Scratches on a KF25 flange make it leak, so its sealing face has to be covered in storage and transport. The flange is 40.0 mm across; measured from the sealing face, its rim is 3.0 mm thick with edges broken by 0.15 mm, and behind it the back slopes away at 15°. The cover is pushed on and pulled off by hand many times, must not fall off in a bag, and must not scratch the steel. It sees room temperature only, as it is removed before the flange is used or baked. One type of adapter needs 2,000 a year, and the same cover should fit other KF25 fittings.

The rim is the same on all KF25 fittings, so the cap holds on that. Its floor covers the sealing face, and a bead of 39.7 mm inside diameter snaps behind the rim, catching 0.15 mm a side. Passing the rim stretches it by only 0.8%. The bead's back slopes 30° from the axis so that the cap pulls off again; the pull is still to be tested.

The mouth flares to 41 mm inside, which leads the flange in, and gives fingers an edge 42.8 mm across outside.

LDPE is soft enough to stretch and not scratch steel. Sharing the cap between fittings justifies an injection mould. The wall is 0.9 mm, up to 1.4 mm at the bead, and the skirt has 1° of draft. The bead stretches about 1.5% as it is stripped off the core, so the mould needs no moving core parts. The sprue enters at a low pad in the middle of the top.

The model, in CadQuery:

```python
"""Cap. The mouth is at z = 0; a long ramp leads the bead over the rim, and its sloping back lets it pull off."""

from math import radians, tan
import cadquery as cq

EDGE = 0.15
FLANGE_D = 40
RIM_T = 3
CAP_H, CAP_WALL, CAP_R, CAP_DRAFT = 7, 0.9, 1.1, 1
FLARE_D, FLARE_H, FLARE_STEP = 42.8, 2.5, 0.15
PAD_D, PAD_H = 6, 0.1  # round the gate; the sprue is cut off flush with it
CAP_ID = FLANGE_D + 0.2
BEAD_H, BEAD_ANGLE = 0.15, 30  # snaps behind the flange's rim; the angle of its back from the axis

floor, draft = CAP_H - CAP_WALL, tan(radians(CAP_DRAFT))
inner, outer, bead = CAP_ID / 2, CAP_ID / 2 + CAP_WALL, FLANGE_D / 2 - BEAD_H
waist, root = outer + (CAP_H - FLARE_H) * draft, inner + RIM_T * draft
back = tan(radians(BEAD_ANGLE))
crest = floor - RIM_T + EDGE - BEAD_H / back

cap = (
    cq.Workplane("XZ")
    .polyline([
        (0, CAP_H), (0, floor), (inner, floor), (root, crest + (root - bead) / back),
        (bead, crest), (bead, FLARE_H), (FLARE_D / 2 - CAP_WALL, 0), (FLARE_D / 2, 0),
        (waist + FLARE_STEP, FLARE_H), (waist, FLARE_H + FLARE_STEP), (outer, CAP_H),
    ])
    .close()
    .revolve(360, (0, 0, 0), (0, 1, 0))
    .edges(cq.selectors.NearestToPointSelector((0, 0, CAP_H))).fillet(CAP_R)
    .edges(cq.selectors.NearestToPointSelector((0, 0, floor))).fillet(CAP_R - CAP_WALL)
)
pad = cq.Solid.makeCone(PAD_D / 2, PAD_D / 2 - PAD_H, PAD_H, pnt=cq.Vector(0, 0, CAP_H))

result = cap.union(cq.Workplane(obj=pad))
```
